- Spaces and shields the angle sensor on the pivot of a simulator pedal.
- Datum: the outer face of the steel pedal cheek, on the pivot's axis.
- A magnet, 6 mm across, turns with the pivot and stands 2.5 mm out of the cheek.
- The sensor board is round, 35 mm, and lies flat against this part. Its chip stands 1.2 mm out toward the magnet; the gap between them should be about 1.3 mm.
- A lid, 42 mm square with corners cut by 3 mm, covers the board from outside.
- Two M3 screws, 13 mm above and below the axis, pass through lid, board and this part into the cheek.
- Shoes, grit and knocks; no working load.
- Made 180 times a year.

The thickness follows from the sensor: 2.5 mm of magnet, 1.3 mm of gap and 1.2 mm of chip make 5 mm. Loose spacers on the screws would set the same distance but leave the magnet open to grit, and steel dust would gather on it. A closed ring does both jobs.

An 18 mm hole clears the magnet and chip and leaves a wide flat face for the 35 mm board. The outline copies the lid, 42 mm square with 3 mm corners, so no ledge catches a shoe. Two 3.4 mm holes pass the screws.

I print it in ASA, which is tough enough for knocks. It lies flat on the bed and every wall is upright, so it needs no support, and the thickness that matters is a count of layers. At 180 a year a mould for so plain a ring isn't worth having.

CAD program (FreeCAD, mm):

```python
"""Sensor collar. With the encoder lid it shuts a pedal's sensor in against shoes and grit."""

import FreeCAD as App
import Part
from FreeCAD import Vector

SIDES = (-1, 1)  # below and above the pivot's axis; y points up
CLEAR = {3: 3.4, 4: 4.5, 5: 5.5, 6: 6.6, 8: 9, 10: 11}  # ISO 273 medium
BODY = 42
BODY_CORNER = 3
ENCODER_HOLES = 13
ENCODER_SPACER = 5


def octagon(across, corner):
    a, b = across / 2, across / 2 - corner
    return [(a, -b), (a, b), (b, a), (-b, a), (-a, b), (-a, -b), (-b, -a), (b, -a)]


SENSOR_ROOM = 18


def body_outline(z=0):
    points = [Vector(x, y, z) for x, y in octagon(BODY, BODY_CORNER)]
    return Part.Face(Part.makePolygon(points + points[:1]))


collar = body_outline().extrude(Vector(0, 0, ENCODER_SPACER))
holes = [Part.makeCylinder(SENSOR_ROOM / 2, ENCODER_SPACER + 2, Vector(0, 0, -1))]
for s in SIDES:
    holes.append(Part.makeCylinder(CLEAR[3] / 2, ENCODER_SPACER + 2, Vector(0, s * ENCODER_HOLES, -1)))
collar = collar.cut(holes)

result = collar
Part.show(result)
```
